The outer end of a forestry crane's jib is a hollow beam from which a felling head hangs. Two equal pieces, one above the other, make the beam. Design that piece.

- Together the two measure 140 mm wide and 240 mm high outside, to match the crane.
- The beam is 1,600 mm long. A plate closes its outer end; a flange to the crane, with an opening of 100 x 200 mm in its middle, sits on the other. Both are joined all round.
- A hose saddle and a hose bracket are attached to its outside, so the sides must be flat.
- 20.8 kN hangs from a pin 120 mm beyond the outer end, which gives 35.8 kNm at the flange. The load jerks and swings, so keep static stress well below yield.
- Two rotator pipes run inside.
- Outdoor use, all year.
- 600 pieces a year.

A channel with two bends answers this: 140 mm wide, 120 deep and 1,600 long, laser-cut from S355 and folded. Two of them close into the box, and their seams lie at half height, where vertical bending causes no stress. Seams at the top and bottom corners would sit where it is highest.

The wall is 6 mm. With rounded corners the box has a section modulus of about 273,000 mm³, so 35.8 kNm gives 131 MPa at the flange. That leaves a factor of 2.7 to yield for jerks.

The inner bend radius is 12 mm, twice the thickness, which S355 folds without cracking. The channel's legs are flat for 102 mm from the seam, and carry the saddle and the bracket. The piece has no holes, so both halves are the same part, one turned over.

The part in build123d (millimetres):

```python
"""Jib half: the upper one, drawn standing, with z counted from the pin and the seam's edges in y = 0."""

import math
from collections import namedtuple
from build123d import *

FIT = 0.2  # relief at the ends of a bend whose two flats differ in width; here they are equal
JIB_START = 120
JIB_L = 1600
JIB_W = 140
JIB_H = 240
JIB_T = 6
JIB_BEND = 12


def sin(angle):
    return math.sin(math.radians(angle))


def cos(angle):
    return math.cos(math.radians(angle))


def tan(angle):
    return math.tan(math.radians(angle))


def polar(radius, angle, about=(0, 0)):
    return (about[0] + radius * cos(angle), about[1] + radius * sin(angle))


def bearing_of(a, b):
    return math.degrees(math.atan2(b[1] - a[1], b[0] - a[0]))


def both(points):
    """The points and their mirror images across x = 0, in the order of an outline."""
    return [*points, *[(-p[0], *p[1:]) for p in reversed(points) if p[0]]]


def outline(points):
    """A sketch through corners (x, y) or (x, y, radius)."""
    with BuildSketch() as sketch:
        with BuildLine():
            turn = sum(a[0] * b[1] - b[0] * a[1] for a, b in zip(points, [*points[1:], points[0]]))
            Polyline(*[p[:2] for p in (points if turn > 0 else points[::-1])], close=True)
        make_face()
        for corner in (p for p in points if len(p) > 2):
            fillet(sketch.vertices().sort_by_distance((*corner[:2], 0))[0], corner[2])
    return sketch.sketch


Strip = namedtuple("Strip", "t start heading panels bends")


def strip_along(path, t, radius, panel):
    """The strip on a path of corners; panel(k, a, b, length) gives the corners and holes of the flat from a to b."""
    ways = [bearing_of(a, b) for a, b in zip(path, path[1:])]
    turns = [(a - b + 180) % 360 - 180 for a, b in zip(ways, ways[1:])]
    setbacks = [0, *[(radius + t * (turn > 0)) * tan(abs(turn) / 2) for turn in turns], 0]
    panels = []
    for k, way in enumerate(ways):
        a, b = polar(setbacks[k], way, path[k]), polar(-setbacks[k + 1], way, path[k + 1])
        panels.append((math.dist(a, b), *panel(k, a, b, math.dist(a, b))))
    return Strip(t, path[0], ways[0], panels, [(turn, radius) for turn in turns])


def band(length, low, high):
    return [(0, low), (length, low), (length, high), (0, high)]


def panel_sketch(panel):
    with BuildSketch() as sketch:
        for corners in panel[1]:
            add(outline(corners))
        for x, y, *size in panel[2]:
            with Locations((x, y)):
                if len(size) == 1:
                    Circle(size[0] / 2, mode=Mode.SUBTRACT)
                else:
                    RectangleRounded(*size, mode=Mode.SUBTRACT)
    return sketch.sketch


def spans_at(panel, x):
    ends = sorted(p[1] for corners in panel[1] for p in corners if abs(p[0] - x) < 1e-6)
    return list(zip(ends[::2], ends[1::2]))


def bend_spans(before, after):
    """Where a bend has metal on both its sides; if these differ in width, it is relieved a little."""
    pairs = zip(spans_at(before, before[0]), spans_at(after, 0))
    return [a if math.dist(a, b) < 1e-6 else (max(a[0], b[0]) + FIT, min(a[1], b[1]) - FIT) for a, b in pairs]


def fold(strip):
    """Extrudes each panel and revolves each bend of a strip in the piece being built."""
    at, way = strip.start, strip.heading
    for panel, bend, after in zip(strip.panels, [*strip.bends, None], [*strip.panels[1:], None]):
        normal = (*polar(1, way - 90), 0)
        extrude(Plane(origin=(*at, 0), x_dir=(*polar(1, way), 0), z_dir=normal) * panel_sketch(panel), strip.t, dir=normal)
        at = polar(panel[0], way, at)
        if bend:
            turn, radius = bend
            reach = radius + strip.t if turn > 0 else -radius
            centre = polar(reach, way - 90, at)
            across = Plane(origin=(*at, 0), x_dir=normal, z_dir=(*polar(-1, way), 0))
            for low, high in bend_spans(panel, after):
                revolve(across * outline(band(strip.t, low, high)), Axis((*centre, 0), (0, 0, -turn)), abs(turn))
            way -= turn
            at = polar(-reach, way - 90, centre)


def jib_strip():
    def panel(k, a, b, length):
        return [band(length, JIB_START, JIB_START + JIB_L)], []
    return strip_along(both([(-JIB_W / 2, 0), (-JIB_W / 2, JIB_H / 2)]), JIB_T, JIB_BEND, panel)


with BuildPart() as half:
    fold(jib_strip())

result = half.part
```
